- Holds an M5 cap screw by its head on a turning spindle while adhesive is laid on the thread. Exchanged for other screw sizes.
- Datum: the spindle's end face, a ring from 10.8 to 15.2 mm diameter.
- Behind it: a socket 10 mm across and 13 deep, then a bore 8 mm across and 6 deep, then a suction passage at 0.8 bar below room pressure.
- An M4 set screw points at the axis 5 mm behind the face.
- Screw head: 8.5 mm across, 8.72 if knurled, 5 high. The thread must be free right up to the head.
- The needle reaches no closer than 27 mm in front of the datum.
- Loads: 100 N along the axis, 7 N hung at the outer end; 200 rpm.
- Must not mark plated heads; wiped clean of adhesive.
- 120 a year.

Plated heads and sticky adhesive point to acetal: it is softer than the plating, and adhesive bonds poorly to it. The piece is round throughout, so it is turned from both ends.

The face stands 29 mm out, just inside the needle's reach. Its socket is 8.75 x 5 mm, so even a knurled head enters and sits flush. Below lies a recess 7 mm across, where suction gives 38.5 mm² x 0.08 = 3 N.

At the back a 9.96 mm spigot centres the jig. A 7.9 mm pilot behind it carries an O-ring of 1.5 mm cord. The groove leaves 1.2 mm in the 8 mm bore, a 20 % squeeze.

The set screw bears in a 9 mm neck. Any burr stays below the spigot's fit, and the neck's wall catches the screw if the jig is pulled.

Under 100 N, a head with a flat 7.6 mm across presses the recess's rim with 100 / 6.9 = 15 MPa.

CAD program (CadQuery, mm):

```python
"""Jig."""

import cadquery as cq

SOCKET_D = 10
SOCKET_L = 13
SEAL_BORE = 8
SEAL_BORE_L = 6
JIG_D, JIG_L, JIG_TAPER, JIG_TIP_D, JIG_SOCKET_D, JIG_SOCKET_L = 29, 29, 6, 17, 8.75, 5  # an ISO 4762 M5 head is 5 high, and 8.72 if knurled
JIG_SPIGOT_D, JIG_SPIGOT_L, JIG_NECK, JIG_NECK_D = SOCKET_D - 0.04, SOCKET_L - 0.5, (-7.05, -2.5), 9
JIG_PILOT_D, JIG_END, JIG_GROOVE, JIG_GROOVE_D = SEAL_BORE - 0.1, -JIG_SPIGOT_L - SEAL_BORE_L, (-17, -15), 5.6
SUCTION_D, SUCTION_DEEP, VACUUM_D, VACUUM_END, PORT_D = 7, 1, 4, -6, 2.5  # 3 N of suction on the head's rim
LEAD_IN = 0.4


def spun(profile):
    """Revolves (diameter, z) corners about z."""
    return cq.Workplane("XZ").polyline([(d / 2, z) for d, z in profile]).close().revolve(360, (0, 0, 0), (0, 1, 0))


def make_jig():
    """Takes the head of an M5 cap screw, flush with its face; other screws have jigs of their own. Its seal comes out with it."""
    spigot, floor, c = JIG_SPIGOT_D, JIG_L - JIG_SOCKET_L, LEAD_IN
    jig = spun([(PORT_D, JIG_END), (JIG_PILOT_D - 2 * c, JIG_END), (JIG_PILOT_D, JIG_END + c), (JIG_PILOT_D, -JIG_SPIGOT_L), (spigot - 2 * c, -JIG_SPIGOT_L), (spigot, c - JIG_SPIGOT_L),
                (spigot, 0), (JIG_D - 2, 0), (JIG_D, 1), (JIG_D, JIG_L - JIG_TAPER), (JIG_TIP_D, JIG_L), (JIG_SOCKET_D + 2 * c, JIG_L), (JIG_SOCKET_D, JIG_L - c), (JIG_SOCKET_D, floor),
                (SUCTION_D, floor), (SUCTION_D, floor - SUCTION_DEEP), (VACUUM_D, floor - SUCTION_DEEP), (VACUUM_D, VACUUM_END), (PORT_D, VACUUM_END - 0.27)])
    for d, (low, high) in ((JIG_NECK_D, JIG_NECK), (JIG_GROOVE_D, JIG_GROOVE)):
        jig = jig.cut(spun([(d, low), (SOCKET_D, low), (SOCKET_D, high), (d, high)]))
    return jig


result = make_jig()
```
